A small quadcopter needs a belly door that a thumb opens without tools and that carries the battery, 100,000 a year. Taking x across, y aft and z up from the floor (mm), it covers a bay 23 wide whose sill lies at z 11.5, from a step at y -23.8 to the tail at y 56.4; the step has two openings 3.6 wide at x ±9, above a skin reaching z 8.92, and the bay's mouth ends at y 54.4 in an edge 0.92 thick, with free height to z 31 behind the battery stops at y 51. The cell, 22 wide and 20.5 g, lies from y 2.2 to 49.2 above z 9.5, is pressed down with under 1 N, loads the door with 6 N in a 30 g landing and needs air; a switch pedestal of 14 x 6.8 at y -17 must show through.

The door must hold 6 N and still open under a thumb. A straight leg from the door to the sill would be about 3 mm long; bending it 0.7 mm would strain ABS by more than 10 %. So two side legs, 1.3 mm thick, rise to a bar at z 24, and a middle leg hangs from it to the thumb tab. Pushing the tab forward draws two barbs off the rear edge. Their undersides are square, so a pull on the door does not cam them out, and their 30° ramps let the door snap shut.

At the front, two hooks enter the step's openings. Two lengthwise ribs carry the cell at z 9.5, and eight pairs of slanted slots let air to it. A window shows the pedestal. The door is moulded in ABS, 1 mm thick, and windows in the tab let the mould form the barbs' undersides without a slide.

The part in CadQuery (millimetres):

```python
"""Battery door."""

import math
import cadquery as cq

WALL = 0.92  # skin of the shell round the bay, over which hooks and barbs lie
SMALL_WALL = 1  # the door's own wall
DRAFT = 1.5  # walls
RIB_DRAFT = 0.6  # ribs, posts and bores
DOOR_Z = 6
BELLY_Z = 8
SILL_Z = 11.5
STEP_Y = -23.8
TAIL_Y = 60
BAY_HALF = 11.5
BAY_END_Y = 54.4
CATCH_Z = SILL_Z + WALL
SWITCH_Y = -17
PEDESTAL = (14, 6.8)
DOOR_Y, DOOR_RAMP_Y, DOOR_END_Y, DOOR_END_Z = STEP_Y + 0.1, 44, 55.3, 9.6
DOOR_HALF, DOOR_END_HALF, DOOR_R, DOOR_PLAY, DOOR_TOP_Z = 13.1, 12.4, 1.6, 0.3, SILL_Z - 0.05
WINDOW_SWING = 0.4  # more room behind the switch's pedestal, for the door's swing
CHEVRON, CHEVRON_W, CHEVRON_PITCH, CHEVRONS = ((2, -3.4), (6.8, 1.4)), 1.7, 5, 8
THUMB_Y, THUMB_R, THUMB_DEEP = 58, 10, 0.3
TAB_HALF, TAB_STROKE, TAB_BEAD = 6.6, 1.5, 0.6  # the thumb tab lies in the dish, and is pushed forward to free the latch
HOOK_X, HOOK_W, HOOK_REACH = 9, 3, 2.5
LATCH_Y, LATCH_T, LATCH_TOP_Z, LATCH_BAR, LATCH_HALF, LATCH_SLOT = 51.7, 1.3, 24, 3, 11.1, 1
BARB, BARB_X, BARB_RAMP, BARB_Z = 0.7, (3, 5.4), 30, CATCH_Z + 0.3  # the barbs dip as they swing aside, and need this room to snap over the sill
BATTERY_W = 22
CELL_L = 45
CELL_BOARD = 2
BATTERY_Z = 9.5
BATTERY_Y = (2.2, 2.2 + CELL_BOARD + CELL_L)
BATTERY_TAPE = 9.8


def tan(angle):
    return math.tan(math.radians(angle))


def both_sides(half):
    """A counter-clockwise outline from its +x half, which runs toward +y."""
    return [*half, *[(-x, y) for x, y in reversed(half)]]


def inset(points, by):
    """Moves the edges of a counter-clockwise outline inward."""
    ways = [(cq.Vector(b) - cq.Vector(a)).normalized() for a, b in zip([points[-1], *points], points)]
    moved = []
    for k, (x, y) in enumerate(points):
        a, b = ways[k], ways[(k + 1) % len(points)]
        cross = a.x * b.y - a.y * b.x
        moved.append((x + by * (b.x - a.x) / cross, y + by * (b.y - a.y) / cross))
    return moved


def block(x0, x1, y0, y1, z0, z1):
    return cq.Workplane("XY", origin=(x0, y0, z0)).box(x1 - x0, y1 - y0, z1 - z0, centered=False)


def rib(x, y0, y1, free_z, root_z, t=WALL):
    """A straight rib along y, t thick at its free edge."""
    height = free_z - root_z
    grow = height * tan(RIB_DRAFT)
    return (
        cq.Workplane("XY", origin=(x, (y0 + y1) / 2, root_z))
        .rect(t + 2 * grow, y1 - y0 + 2 * grow)
        .extrude(height, taper=RIB_DRAFT)
    )


def pin(at, d, z0, z1):
    return cq.Workplane("XY", origin=(*at, z0)).circle(d / 2).extrude(z1 - z0)


def side_prism(points, x0, x1):
    """An outline of (y, z) points, drawn out along x."""
    return cq.Workplane("YZ", origin=(x0, 0, 0)).polyline(points).close().extrude(x1 - x0)


def left_and_right(shape):
    return shape.mirror("YZ", union=True)


def door_body(wall, sink=0.0):
    rise, top = (DOOR_END_Z - DOOR_Z) / (DOOR_END_Y - DOOR_RAMP_Y), DOOR_TOP_Z
    plan = [(DOOR_HALF, DOOR_Y), (DOOR_HALF - 0.1, DOOR_RAMP_Y - 6), (DOOR_END_HALF, DOOR_END_Y)]
    z = DOOR_Z + wall + sink
    ramp = [(DOOR_RAMP_Y - 1, z - rise), (DOOR_RAMP_Y + 14, z - rise), (DOOR_RAMP_Y + 14, z + 14 * rise)]
    return (
        cq.Workplane("XY", origin=(0, 0, top))
        .polyline(inset(both_sides(plan), wall))
        .close()
        .extrude(z - top, taper=2 * DRAFT)
        .cut(side_prism(ramp, -20, 20))
        .edges()
        .filter(lambda e: abs(e.Center().x) > 5 and abs(e.tangentAt(0.5).y) > 0.9 and e.Center().z < top - 0.1)
        .fillet((DOOR_R - wall) * 0.9)
    )


def door_skin():
    z = DOOR_END_Z + THUMB_DEEP
    bead = [(DOOR_END_Y - 1.6, z), (DOOR_END_Y - 1.1, z - TAB_BEAD), (DOOR_END_Y - 0.15, z - TAB_BEAD), (DOOR_END_Y - 0.1, z + 0.3)]
    dish = pin((0, THUMB_Y), 2 * THUMB_R, 0, SILL_Z).cut(door_body(0, THUMB_DEEP))
    return door_body(0).cut(dish).union(side_prism(bead, -TAB_HALF, TAB_HALF))


def latch_slots():
    """The room between the latch's middle leg and its two side legs, open downward."""
    x, top = TAB_HALF, LATCH_TOP_Z - LATCH_BAR
    lean = (top - DOOR_TOP_Z) * tan(RIB_DRAFT)
    slot = (
        cq.Workplane("XZ", origin=(0, LATCH_Y, 0))
        .polyline([
            (x, DOOR_Z),
            (x + LATCH_SLOT + 2 * lean, DOOR_Z),
            (x + LATCH_SLOT + 2 * lean, DOOR_TOP_Z),
            (x + LATCH_SLOT + lean, top),
            (x + lean, top),
            (x, DOOR_TOP_Z),
        ])
        .close()
        .extrude(-6)
        .edges("|Y")
        .edges(">Z")
        .fillet(LATCH_SLOT / 2 - 0.1)
    )
    return left_and_right(slot)


def barb_windows(top):
    """The steel that forms the barbs' flat undersides passes through the thumb tab"""
    return left_and_right(block(*BARB_X, LATCH_Y + LATCH_T, DOOR_END_Y + 3, DOOR_Z, top))


def door_latch():
    """A folded spring: two side legs rise from the door to a bar, from which the middle leg hangs down to the thumb tab.

    Its barbs lie just above the sill, near the level of the hooks, so that the door's swing hardly moves them. Their undersides are square,
    and a pull on the door bends them deeper in. About 2 N on the tab free them, at under 1 % strain.
    """
    back, tip, floor = LATCH_Y + LATCH_T, BAY_END_Y + BARB, DOOR_END_Z - 0.2
    lean = (LATCH_TOP_Z - DOOR_TOP_Z) * tan(RIB_DRAFT)
    blade = [(LATCH_Y, floor), (back, floor), (back, DOOR_TOP_Z), (back - lean, LATCH_TOP_Z - 1.2), (back - lean - 0.4, LATCH_TOP_Z), (LATCH_Y + lean, LATCH_TOP_Z), (LATCH_Y, DOOR_TOP_Z)]
    barb = [(back - 0.4, BARB_Z), (tip, BARB_Z), (tip, BARB_Z + 0.5), (back - 0.4, BARB_Z + 0.5 + (tip - back + 0.4) / tan(BARB_RAMP))]
    front = [(LATCH_HALF, floor), (LATCH_HALF, DOOR_TOP_Z), (LATCH_HALF - 0.15, LATCH_TOP_Z - 1.5), (LATCH_HALF - 0.8, LATCH_TOP_Z)]
    return (
        cq.Workplane("XZ")
        .polyline(both_sides(front))
        .close()
        .extrude(-TAIL_Y)
        .intersect(side_prism(blade, -BAY_HALF, BAY_HALF))
        .union(left_and_right(side_prism(barb, *BARB_X)))
    )


def tab_plan(y, half):
    return pin((0, y), 2 * THUMB_R, DOOR_Z, SILL_Z).intersect(block(-half, half, 0, TAIL_Y, DOOR_Z, SILL_Z))


room = (
    door_body(SMALL_WALL)
    .cut(pin((0, THUMB_Y), 2 * (THUMB_R + SMALL_WALL), 0, SILL_Z).cut(door_body(SMALL_WALL, THUMB_DEEP)))
    .cut(left_and_right(rib(BATTERY_W / 2 - 2.2, BATTERY_Y[0] + BATTERY_TAPE + 1, BATTERY_Y[1] - 1, BATTERY_Z, DOOR_Z, SMALL_WALL)))
    .cut(left_and_right(block(TAB_HALF + LATCH_SLOT, DOOR_HALF, LATCH_Y, DOOR_END_Y, DOOR_Z, SILL_Z)))
)

tab_gap = (
    tab_plan(THUMB_Y, TAB_HALF + LATCH_SLOT)
    .cut(tab_plan(THUMB_Y + TAB_STROKE, TAB_HALF))
    .intersect(block(-BAY_HALF, BAY_HALF, 0, LATCH_Y, DOOR_Z, SILL_Z))
)

door = (
    door_skin()
    .cut(room)
    .cut(block(-TAB_HALF, TAB_HALF, LATCH_Y + LATCH_T, TAIL_Y, DOOR_TOP_Z - 0.65, SILL_Z))  # room for a nail over the tab's edge
    .cut(block(HOOK_W / 2 - HOOK_X, HOOK_X - HOOK_W / 2, STEP_Y, DOOR_Y + 2, BELLY_Z + 0.2, SILL_Z))  # passes the pedestal as the door is hooked in
    .union(door_latch())
    .cut(tab_gap)
    .cut(latch_slots())
    .cut(barb_windows(BARB_Z))
)

z = BELLY_Z + WALL + 0.05
hook = [(DOOR_Y - HOOK_REACH, z + 0.3), (DOOR_Y - HOOK_REACH + 0.5, z), (DOOR_Y + 0.6, z), (DOOR_Y + 0.6, z + 1.8), (DOOR_Y - HOOK_REACH, z + 1.2)]
door = door.union(left_and_right(side_prism(hook, HOOK_X - HOOK_W / 2, HOOK_X + HOOK_W / 2)))

depth = 2 + SMALL_WALL / 2
window = (
    cq.Workplane("XY", origin=(0, SWITCH_Y + WINDOW_SWING / 2, DOOR_Z - 1))
    .rect(PEDESTAL[0] + 2 * DOOR_PLAY, PEDESTAL[1] + 2 * DOOR_PLAY + WINDOW_SWING)
    .extrude(depth)
    .edges("|Z")
    .fillet(0.4)
)

(x0, y0), (x1, y1) = CHEVRON
chevrons = (
    cq.Workplane("XY", origin=(0, 0, DOOR_Z - 1))
    .pushPoints([((x0 + x1) / 2, (y0 + y1) / 2 + k * CHEVRON_PITCH) for k in range(CHEVRONS)])
    .slot2D(math.hypot(x1 - x0, y1 - y0) + CHEVRON_W, CHEVRON_W, math.degrees(math.atan2(y1 - y0, x1 - x0)))
    .extrude(depth)
)

result = door.cut(window).cut(left_and_right(chevrons))
```
